- Keeps wood dust out of the terminal box on a router spindle (IP50), by sealing the joint between box and housing. Positions are from the box's centre.
- Box: 64 × 64 mm base with 6 mm corner radii. Its rim is 2.5 mm wide, with a Ø11 boss at each screw.
- Four Ø7 feet at (±26, ±26) stand 2.4 mm out of the box and stop on the housing. They carry the screws' force and fix the gap to be sealed.
- Housing: a flat, anodised aluminium face, larger than the box.
- Inside the joint these must stay free: a cable grommet at (0, 22) whose flange reaches 28.4 mm from the centre, a Ø10 earthing spot at (20, 12), and a terminal block 47 × 17 mm centred at (0, −2).
- The housing's face may reach about 85 °C by estimate. The box is opened for wiring and closed again.
- 5,000 are needed a year.

With the gap fixed at 2.4 mm by the box's feet, thickness alone decides the squeeze. A 3 mm sheet is pressed by 0.6 mm, or 20%: enough to follow a moulded rim, and the same however hard the screws are tightened.

The part is flat and of one thickness, so it is die-cut from NBR sheet, which takes the 85 °C face and springs back when the box is opened.

- **Outline:** 64 × 64 mm with R6 corners, flush with the box's base.
- **Window:** an octagon 59 mm across flats. It clears the grommet's flange by 1.1 mm, 29.5 against 28.4 mm, and leaves bands 2.5 mm wide along the sides, as wide as the box's rim. The holes let the gasket shift 0.2 mm on the feet, the box can shift 0.25 mm on its M4 screws in Ø4.5 holes, and the squeeze pushes the gasket's edge inward by up to about 0.3 mm. That is 0.75 mm in all, which leaves 0.35 mm to the flange at worst. A 57 mm window could overlap the flange by 0.65 mm, and a 58 mm one by 0.15 mm. Shifted by 0.2 mm, the bands still seal on 2.3 mm of the rim.
- **Corners:** the octagon leaves rubber there for the four holes.
- **Holes:** Ø7.4 round the Ø7 feet, so no rubber is caught under them. Each boss still presses a ring (11 − 7.4) / 2 = 1.8 mm wide, which stops dust that comes down the screw hole.

CAD program (build123d, mm):

```python
"""Gasket."""

from build123d import *

BOX_W = 64
BOX_R = 6
BOX_SCREWS = 52
GASKET_T = 3
BOX_FOOT_D = 7
GASKET_WINDOW = 59
GASKET_HOLE = BOX_FOOT_D + 0.4


def corners(w, h):
    return [(-w / 2, -h / 2), (w / 2, -h / 2), (w / 2, h / 2), (-w / 2, h / 2)]


with BuildPart() as gasket:
    with BuildSketch():
        RectangleRounded(BOX_W, BOX_W, BOX_R)
        RegularPolygon(GASKET_WINDOW / 2, 8, major_radius=False, rotation=22.5, mode=Mode.SUBTRACT)
        with Locations(*corners(BOX_SCREWS, BOX_SCREWS)):
            Circle(GASKET_HOLE / 2, mode=Mode.SUBTRACT)
    extrude(amount=GASKET_T)

result = gasket.part
```
